Please design the sheet that closes the front of our gluing machine's cabinet and forms the ledge under the keyboard. Datum: floor, machine's middle, cabinet front face at y 0, y to the rear.

- Frame legs: 80 wide, outer sides at x ±778, front faces at y 2, feet down to z 100. The rail between them has its underside at z 115; castors swivel below it.
- Keyboard shelf: rests on you at z 825, back to y 66. The deck's consoles meet your front edge at y -100.
- Air recess: a box with a 300 x 288 mouth, centred at x -540, z 349.
- Computer: 430 x 177, centred at x 415, z 462, slides in from the front. Keep the front flat at y 0 below z 600.
- The side plates will be cut to your profile.

Operators stand against it and lean on the ledge. Indoors, with glue drips. 100 a year.

One sheet can be both front and ledge, so there is no seam where the operator leans. I use 2 mm DC01, laser cut, broken at the edges and bent, then powder coated with the cabinet; 100 a year justifies no press tool. Square cut edges would be too sharp where hands reach in through the air opening, so all of them are broken by 0.3 mm, by hand, while the sheet is still flat. The program draws them square.

From y 66 the top runs forward at z 825 to y -100 and turns down. At about z 683 it slopes back, 30 degrees below the horizontal, and meets the front face at z 625. That leaves the flat face clear above the computer. The knee has an inside radius of 38 mm, because people stand against it; the other bends are sharp, with 2 mm inside.

The width is 1,556 mm, flush with the legs' outer sides. The lower edge ends at z 115, level with the rail, so castors stay free, but runs on to z 100 in front of each leg to hide its foot plate.

The computer's opening is 432 x 179 mm, 1 mm clear all round. The air opening is the recess's own 300 x 288 mm.

CAD program (OpenSCAD, mm):

```openscad
// Front skin.

$fn = 96;
eps = 0.1;

WIDTH = 1560;
SKIN = 2;
// cut edges are broken by hand before bending and coating; they are drawn square
HALF = WIDTH / 2;
INNER = HALF - SKIN;
LEG_END = 100;
SKIRT_Z = 115;
CABINET_TOP = 825;
APRON = 100;
APRON_ROOT = 625;
APRON_SLOPE = 30;
APRON_R = 40;
APRON_KNEE = APRON_ROOT + APRON * tan(APRON_SLOPE);
FRAME_SIZE = 80;
LEG_X = INNER - FRAME_SIZE / 2;
LONG_RAIL = 2 * LEG_X - FRAME_SIZE;
RECESS_X = -540;
RECESS_Z = 349;
RECESS_W = 300;
RECESS_H = 288;
COMPUTER_X = 415;
COMPUTER_Z = 462;
COMPUTER_W = 430;
COMPUTER_H = 177;
NICHE_Y = 66;

function arc(centre, r, from, to) =
    let (n = ceil($fn * abs(to - from) / 360))
    [for (i = [0:n])
        let (a = from + (to - from) * i / n)
        centre + r * [cos(a), sin(a)]];

// The line of the bent sheet at a depth below its outer face, from the niche down to the leg end.
function face_line(depth) =
    let (bend = (90 - APRON_SLOPE) / 2)
    concat(
        [[NICHE_Y, CABINET_TOP - depth]],
        arc([-APRON + 2 * SKIN, CABINET_TOP - 2 * SKIN], 2 * SKIN - depth, 90, 180),
        arc([-APRON + APRON_R, APRON_KNEE + APRON_R * tan(bend)], APRON_R - depth, 180, 270 - APRON_SLOPE),
        arc([-SKIN, APRON_ROOT - SKIN * tan(bend)], SKIN + depth, 90 - APRON_SLOPE, 0),
        [[depth, LEG_END]]
    );

// The section of the bent sheet, in y and z.
module folded() {
    near = face_line(0);
    far = face_line(SKIN);
    polygon(concat(near, [for (i = [len(far) - 1:-1:0]) far[i]]));
}

// A rectangular cutter through the front face, centred on x and z.
module opening(x, z, w, h) {
    translate([x, SKIN / 2, z])
        cube([w, SKIN + 2 * eps, h], center = true);
}

difference() {
    rotate([90, 0, 90])
        linear_extrude(height = 2 * INNER, center = true)
            folded();
    opening(0, LEG_END, LONG_RAIL, 2 * (SKIRT_Z - LEG_END));
    opening(RECESS_X, RECESS_Z, RECESS_W, RECESS_H);
    opening(COMPUTER_X, COMPUTER_Z, COMPUTER_W + 2, COMPUTER_H + 2);
}
```
